Model builders hook push rods with 1.5 mm wire ends to this lever and choose their own throw and direction. It fits a servo shaft with a 25-tooth spline, 5.9 over the tips and 5.4 at the roots, whose top end is height 0 and whose case begins 3.6 mm lower; a 2.6 mm screw with a head 5.3 across and 1.7 high holds it down. The shaft gives 0.40 N m, the farthest hole should pull 24 N, the sweep may not exceed 22 mm radius nor the top 5 mm, and 200,000 go out each year, to be pushed on by hand.

Torque over force gives 0.40 / 24 = 16.7 mm, so the outer hole lies at 16.5. Four holes at 3 mm pitch, from 7.5 outward, give a choice of throw, and four arms give a choice of direction. The spline shifts the horn in steps of 14.4 degrees.

Nylon is tough enough for knocks and lets the spline socket be 0.03 tight and still go on by thumb. Arms are 2.5 thick and 8.2 wide near the hub, narrowing to a 2.2 radius tip at 19.4. Where an arm leaves the hub the stress is 24 N x 10.7 mm / 28 mm³ = 9 MPa.

The hub hangs 3.2 below the arms and clears the case by 0.4. The screw's head sits in a 1.6 deep well. A ring groove with eight gussets thins the plastic around it. The gate is in a well at the hub's lower end, out of sight.

The model, in CadQuery:

```python
"""Horn. Its origin lies on the underside of the arms, where the shaft ends."""

from math import acos, atan2, cos, hypot, pi, sin, sqrt
import cadquery as cq

FIT = 0.05  # the narrow end of the socket's lead-in is so much smaller in radius than the roots of the shaft's spline
LEAD_IN = 0.3
GATE_WELL_W = 1.6
SPLINE_TEETH = 25
SPLINE_D = 5.9
SPLINE_ROOT_D = 5.4
SPLINE_GRIP = 0.03  # the horn's socket is so much smaller across, and goes on with a thumb's push
HORN_T, HORN_REACH, HORN_TIP_R = 2.5, 19.4, 2.2
HORN_ARM_W, HORN_ARM_STRAIGHT, HORN_CROTCH_R = 8.2, 7.4, 1.7
HORN_HOLE_D, HORN_HOLE_FIRST, HORN_HOLE_PITCH, HORN_HOLES = 1.55, 7.5, 3.0, 4
HORN_HUB_D, HORN_HUB_H = 8.8, 3.2
WELL_D, WELL_DEPTH = 5.9, 1.6
GROOVE_D, GROOVE_DEPTH = (7.0, 9.0), 1.3
GUSSETS, GUSSET_T, GUSSET_DROP = 8, 0.4, 0.7
HORN_SCREW_HOLE = 2.8
HORN_GATE_DEPTH = 0.35


def serration(grip=0.0):
    step = 2 * pi / SPLINE_TEETH
    tooth = [(SPLINE_ROOT_D, -0.4), (SPLINE_D, -0.1), (SPLINE_D, 0.1), (SPLINE_ROOT_D, 0.4)]
    points = [((d - grip) / 2 * cos((k + f) * step), (d - grip) / 2 * sin((k + f) * step)) for k in range(SPLINE_TEETH) for d, f in tooth]
    return cq.Workplane("XY").polyline(points).close()


def turned(x, y, quarters):
    for _ in range(quarters):
        x, y = -y, x
    return x, y


half, tip = HORN_ARM_W / 2, HORN_REACH - HORN_TIP_R
flank = acos(HORN_TIP_R / hypot(tip - HORN_ARM_STRAIGHT, half))
touch_angle = atan2(half, HORN_ARM_STRAIGHT - tip) - flank
touch_x, touch_y = tip + HORN_TIP_R * cos(touch_angle), HORN_TIP_R * sin(touch_angle)
crotch = half + HORN_CROTCH_R
crotch_mid = crotch - HORN_CROTCH_R * sqrt(0.5)

cross = cq.Workplane("XY").moveTo(crotch, -half)
for k in range(4):
    cross = (
        cross.lineTo(*turned(HORN_ARM_STRAIGHT, -half, k))
        .lineTo(*turned(touch_x, -touch_y, k))
        .threePointArc(turned(HORN_REACH, 0, k), turned(touch_x, touch_y, k))
        .lineTo(*turned(HORN_ARM_STRAIGHT, half, k))
        .lineTo(*turned(crotch, half, k))
        .threePointArc(turned(crotch_mid, crotch_mid, k), turned(half, crotch, k))
    )
horn = cross.close().extrude(HORN_T, taper=1).faces(">Z").edges().fillet(0.15)
for k in range(HORN_HOLES):
    holes = (
        cq.Workplane("XY")
        .polarArray(HORN_HOLE_FIRST + k * HORN_HOLE_PITCH, 0, 360, 4)
        .circle(HORN_HOLE_D / 2)
        .extrude(HORN_T)
    )
    horn = horn.cut(holes)

# Hub with the spline socket, and a well for the gate in its hidden end
hub = cq.Workplane("XY").workplane(invert=True).circle(HORN_HUB_D / 2).extrude(HORN_HUB_H, taper=1)
horn = (
    horn.union(hub)
    .edges("%CIRCLE")
    .filter(lambda e: abs(e.radius() - HORN_HUB_D / 2) < 0.01)
    .fillet(0.5)
)
horn = horn.faces("<Z").edges().fillet(0.3)
horn = horn.cut(serration(SPLINE_GRIP).extrude(-HORN_HUB_H))
lead_in = cq.Solid.makeCone(SPLINE_D / 2 + 0.1, SPLINE_ROOT_D / 2 - FIT, LEAD_IN, cq.Vector(0, 0, -HORN_HUB_H))
gate_well = cq.Workplane("XY", origin=(0, 0, -HORN_HUB_H)).box(
    HORN_HUB_D, GATE_WELL_W, HORN_GATE_DEPTH, centered=(False, True, False)
)
horn = horn.cut(cq.Workplane(obj=lead_in)).cut(gate_well)

# Well for the screw, and the ring groove with its gussets
horn = horn.cut(cq.Workplane("XY").circle(HORN_SCREW_HOLE / 2).extrude(HORN_T))
horn = horn.cut(cq.Workplane("XY", origin=(0, 0, HORN_T - WELL_DEPTH)).circle(WELL_D / 2).extrude(WELL_DEPTH))
inner, outer, floor = GROOVE_D[0] / 2, GROOVE_D[1] / 2, HORN_T - GROOVE_DEPTH
groove = cq.Workplane("XY", origin=(0, 0, floor)).circle(outer).circle(inner).extrude(GROOVE_DEPTH)
gusset = (
    cq.Workplane("XZ")
    .polyline([(inner - 0.1, floor), (outer + 0.1, floor), (outer + 0.1, HORN_T - GUSSET_DROP), (inner - 0.1, HORN_T)])
    .close()
    .extrude(GUSSET_T / 2, both=True)
)
for k in range(GUSSETS):
    groove = groove.cut(gusset.rotate((0, 0, 0), (0, 0, 1), k * 360 / GUSSETS))

result = horn.cut(groove)
```
